- Joins the bowed plastic skin of a cabinet door to the flat steel pan at its back, and keeps the two at their distance.
- Datum: x from the middle of the seam, 0.5 outside the door's free edge; depth forward from the pan's face.
- Skin: ABS, inside radius 797.5, centred at x 0 and 750 behind the pan's face. The rib is bonded to it.
- Pan: 1.5 thick, 4.5 holes at x 40 and 185 for 4.2 × 13 tapping screws.
- Room: x 4 to 240, between the skin's side walls.
- Load: a 100 N pull on the skin; at worst one rib takes it all.
- Made 800 a year, four to a robot.

The rib is a flat piece with one curved edge. Cutting it from 12 mm ABS plate gives that curve directly, and ABS cements to the ABS skin.

The front edge has a radius of 797.45 mm, 0.05 mm under the skin, for the cement. The back edge is straight and lies on the pan. Depth follows from the two: 47 mm near the door's free edge and 19 mm at the far end. The rib runs from x 8 to 212, clear of the skin's side walls.

Two pilot holes, 3.3 mm across and 14 mm deep, are drilled into the straight edge. The screws reach 11.5 mm into them. A 100 N pull at the end near the seam pries on the nearer screw, with 100 × (212 − 8) / (212 − 40) = 119 N. The plate's 12 mm leaves over 4 mm of plastic on each side of a pilot hole.

The model, in build123d:

```python
"""Door rib."""

import math
from build123d import *

FRONT = -380
NOSE_R = 800
TAPE = 0.1
DOOR_BACK = -330
DOOR_WALL = 2.5
RIB_T = 12
RIB_X = (8, 212)
RIB_SCREW_X = (40, 185)


def tan(a):
    return math.tan(math.radians(a))


def at(point, way):
    """A place at point whose z points along way."""
    return Location(Plane(point, z_dir=way))


def drilled(places, d, depth):
    """Blind holes that end in the drill's point."""
    point = d / 2 / tan(59)
    drill = Solid.revolve(Face(Wire.make_polygon([(0, 0, 0), (d / 2, 0, 0), (d / 2, 0, -depth), (0, 0, -depth - point)])), 360, Axis.Z)
    return [place * drill for place in places]


BACK = (0, 1, 0)
RIB_HOLES, RIB_PILOT = [at((x, 0, 0), BACK) for x in RIB_SCREW_X], (3.3, 14)


def door_rib_blank():
    with BuildPart() as p:
        with BuildSketch():
            with Locations((0, FRONT + NOSE_R - DOOR_BACK)):
                Circle(NOSE_R - DOOR_WALL - TAPE / 2)
            with Locations((RIB_X[0], 0)):
                Rectangle(RIB_X[1] - RIB_X[0], 60, align=(Align.MIN, Align.MAX), mode=Mode.INTERSECT)
        extrude(amount=RIB_T / 2, both=True)
    return p.part


with BuildPart() as p:
    add(door_rib_blank())
    add(drilled(RIB_HOLES, *RIB_PILOT), mode=Mode.SUBTRACT)

result = p.part
```
